This is the wet front half of a small centrifugal pump for pesticide, 8 L/min at 2 bar. Two per drone make 60,000 a year.

Datum: the impeller's axis, z = 0 at the face toward the supply tee, z positive toward the motor.
- **Inlet:** enters the tee, whose mouth is at z = -2. An O-ring of 17.6 x 2 mm in a 21.2 mm bore seals at z = -5.4, and the pump may shift by 2 mm either way.
- **Impeller:** 36 mm across, from z = 3 to 11.6. Its 4 mm ceramic pin ends at z = -2 and needs support. A thrust washer, 8 mm across, rests at z = 2 with 25 N.
- **Rear cup:** flange at z = 16, with 2.9 mm tapping screws at (±19.5, ±19.5) that reach z = 7.5. Its 38.2 mm spigot carries a 37.5 x 1.8 mm O-ring between z = 12.2 and 14.8.
- **Outlet:** sideways, into a push-in coupling for 10 mm tube.

Glass-filled polypropylene resists the chemicals and holds its shape round the seals. The casing is injection moulded, with the tool opening along the axis and one slide coring the outlet.

The inlet is an 18 mm spigot, 11.5 mm long, so the seal stays on its plain part through the whole shift. Inside it, three arms 1.8 mm thick carry a hub with a 4.2 mm hole for the pin and a flat for the thrust washer. Liquid flows between the arms.

The chamber is 38.4 mm across at its floor, 1.2 mm clear of the impeller all round and 0.5 mm in front. Behind it the bore widens to 41.1 mm for the O-ring, which squeezes it by about 20 %. A 20-degree lead-in keeps the ring from being cut as the cup goes in.

The outlet is a 10 mm stem that the coupling grips directly. Its bore is 6.5 mm at the narrowest, so 8 L/min flows at 4 m/s. Four 7 mm bosses take the screws.

CAD program (CadQuery, mm):

```python
"""Pump casing."""

from math import radians, tan
import cadquery as cq

PUMP_FACE = 16
PUMP_SCREWS = [(x, y) for x in (-19.5, 19.5) for y in (-19.5, 19.5)]


def slope(angle):
    return tan(radians(angle))


def turned(profile):
    """A profile of (radius, z), revolved about Z."""
    return cq.Workplane("XZ").polyline(profile).close().revolve(360, (0, 0, 0), (0, 1, 0))


def turned_x(profile, z):
    """A profile of (x, radius), revolved about a line along X at height z."""
    return cq.Workplane("XZ", origin=(0, 0, z)).polyline(profile).close().revolve(360, (0, 0, 0), (1, 0, 0))


def boss(d, z0, z1, draft=0):
    """A round boss or cored hole, d across at z0 and tapering toward z1."""
    return turned([(0, z0), (d / 2, z0), (d / 2 - abs(z1 - z0) * slope(draft), z1), (0, z1)])


def at_screws(body):
    return cq.Workplane("XY").pushPoints(PUMP_SCREWS).eachpoint(lambda loc: body.val().moved(loc))


PUMP_R = 23
BARB_Z = 8
BARB_END = 40
INLET_END = -11.5
SPIDER_Z = 2
IMPELLER_PIN = (-2, 38)
SEAL_SHOULDER = PUMP_FACE - 1.2  # the casing's O-ring lies beyond a 20 degree lead-in, ISO 3601-2

casing = (
    turned([(0, 0), (PUMP_R - 0.1, 0), (PUMP_R, BARB_Z), (PUMP_R - 0.1, PUMP_FACE), (0, PUMP_FACE)])
    .edges("<Z").fillet(2)
)
inlet = turned([(0, INLET_END), (8.5, INLET_END), (8.9, INLET_END + 1), (9, 0), (0, 0)])
post = turned([(0, 4), (3.4, 4), (3.5, BARB_Z), (3.3, PUMP_FACE), (0, PUMP_FACE)])
casing = casing.union(inlet).union(at_screws(post))

# Ribs to the screw posts, widest at BARB_Z
for end in (4.5, PUMP_FACE - 0.5):
    ribs = (
        cq.Workplane("XY", origin=(0, 0, BARB_Z))
        .polarArray(23.25, 45, 360, 4)
        .rect(5.5, 2.8)
        .extrude(end - BARB_Z, taper=1)
    )
    casing = casing.union(ribs)

# stem for a 10 mm push-in coupling, ISO 14743
stem = turned_x([(18, 0), (18, 5), (BARB_END - 1, 5), (BARB_END, 4.5), (BARB_END, 0)], BARB_Z)
casing = casing.union(stem)

cavity = (
    turned([(0, 2.5), (19.2, 2.5), (19.4, SEAL_SHOULDER - 2.5), (20.53, SEAL_SHOULDER - 2.5), (20.57, SEAL_SHOULDER),
            (21, PUMP_FACE), (0, PUMP_FACE)])
    .edges("<Z").fillet(1)
)
inlet_bore = turned([(0, INLET_END), (6.8, INLET_END), (7, 2.5), (0, 2.5)])
casing = casing.cut(cavity).cut(inlet_bore)

# A spider in the inlet carries the pin's free end and the impeller's thrust
spider = (
    cq.Workplane("XY", origin=(0, 0, INLET_END))
    .polarArray(5.3, 30, 360, 3)
    .rect(4.6, 1.8)
    .extrude(SPIDER_Z - 1 - INLET_END, taper=1)
)
casing = (
    casing.union(boss(7.4, INLET_END, SPIDER_Z, 1))
    .union(spider)
    .cut(boss(4.2, SPIDER_Z, IMPELLER_PIN[0] - 0.5, 0.6))
    .cut(boss(4, INLET_END, IMPELLER_PIN[0] - 2.5, 1))
)

barb_core = turned_x([(18.4, 0), (18.4, 3.25), (BARB_END, 3.5), (BARB_END + 1, 3.5), (BARB_END + 1, 0)], BARB_Z)
casing = casing.cut(barb_core).cut(at_screws(boss(2.4, PUMP_FACE, 4, 0.5)))

result = casing
```
